- Keeps a level link pointing forward as the strut beside it swings, on a powered shoulder exoskeleton worn by a worker.
- Joins two bought rod ends whose eye centres are 167.3 mm apart.
- Each rod end, measured from its eye's centre: head 10 in radius, M6 male thread from 14 to 36. A lock nut 3 thick goes on each.
- The distance is set once, at assembly.
- Load: up to 0.94 kN along the rod; assume push as well as pull.
- Room: 18 mm across, all along.
- Every gram counts, since it is carried all day.
- Sweat and workshop dust.
- 300 a year.

The load runs straight along the axis, so a plain round bar tapped at both ends does the job. I make it 127 long. That leaves 20 mm from each eye to the rod's face, room for the lock nut, and puts nearly 16 mm of M6 in the thread.

The diameter is 9. Round the M6 holes the ring of metal is 35 mm², so 0.94 kN gives 27 MPa. In push, even the bored section buckles only at about 7 kN over the full span. 7075 is strong in the threads and light.

The threads are 20 deep, but the 5 mm tap drill runs on to 48 from each end. That takes out about 3 g without another tool, and the middle stays solid.

It is sawn from bar, faced, drilled and tapped. Each half is then turned with a centre in its hole, because a bar this slim would push away from the tool. Last, the rod is anodised, because bare 7075 pits in sweat.

The part in build123d (millimetres):

```python
"""Tie rod."""

import math
from build123d import *

LEAD = 0.4  # lead-in chamfer
ROD_Z = 470
STRUT_OUT = 78
STRUT_Z = (482, 603)
SHELF_H = 22
EYE_D = 6
THRUST_T = 1
LINK_T = 16
LINK_BOSS_H = SHELF_H - LINK_T
LINK_Z = STRUT_Z[1] + THRUST_T + LINK_BOSS_H
EYE_Z = LINK_T / 2
ROD_RISE = LINK_Z + EYE_Z - ROD_Z
ROD_SPAN, ROD_D, ROD_END_GAP = math.hypot(STRUT_OUT, ROD_RISE), 9, 20
CUT = Mode.SUBTRACT
PLANES = {"z": (Plane.XY, 1), "y": (Plane.XZ, -1), "x": (Plane.YZ, 1)}


def discs(d, *centres):
    with BuildSketch() as sketch:
        with Locations(*(centres or [(0, 0)])):
            Circle(d / 2)
    return sketch.sketch


def outline(corners):
    """A polygon; the third number of a corner is its radius."""
    with BuildSketch() as sketch:
        area = sum(a[0] * b[1] - b[0] * a[1] for a, b in zip(corners, [*corners[1:], corners[0]]))
        Polygon(*[c[:2] for c in corners[::1 if area > 0 else -1]], align=None)
        for x, y, r in (c for c in corners if len(c) == 3 and c[2]):
            fillet(sketch.vertices().sort_by_distance((x, y, 0))[0], r)
    return sketch.sketch


def chamfered(profile):
    """(radius, z) points from (diameter, z) corners; the third number of a corner is its chamfer."""
    corners, points = [Vector(c[0] / 2, c[1]) for c in profile], []
    for k, (corner, given) in enumerate(zip(corners, profile)):
        neighbours = (corners[k - 1], corners[(k + 1) % len(corners)])
        points += [corner + (n - corner).normalized() * given[2] for n in neighbours] if len(given) == 3 else [corner]
    return [(p.X, p.Y) for p in points]


def prism(sketch, start, end, along="z", mode=Mode.ADD):
    """Extrudes a sketch in (x, y) along z, in (x, z) along y, or in (y, z) along x."""
    plane, sign = PLANES[along]
    return extrude(plane.offset(sign * min(start, end)) * sketch, abs(end - start), dir=plane.z_dir * sign, mode=mode)


def holes(d, centres, start, end, along="z"):
    prism(discs(d, *centres), start, end, along, CUT)


def turned(profile, mode=Mode.ADD):
    revolve(Plane.XZ * outline(chamfered(profile)), Axis.Z, mode=mode)


def drilled(d, depth, face, way):
    """A blind hole on the z axis, with the drill's cone."""
    turned([(0, face), (d, face), (d, face + way * depth), (0, face + way * (depth + 0.3 * d))], CUT)


ROD_L, ROD_THREAD, ROD_BORE = round(ROD_SPAN - 2 * ROD_END_GAP), 20, (5, 48)  # the tap drill goes on, to save weight
TIE_ROD = [(0, 0), (ROD_D, 0, LEAD), (ROD_D, ROD_L, LEAD), (0, ROD_L)]

with BuildPart() as rod:
    turned(TIE_ROD)
    for end, way in ((0, 1), (ROD_L, -1)):
        drilled(*ROD_BORE, end, way)
        holes(EYE_D, [(0, 0)], end, end + way * ROD_THREAD)

result = rod.part
```
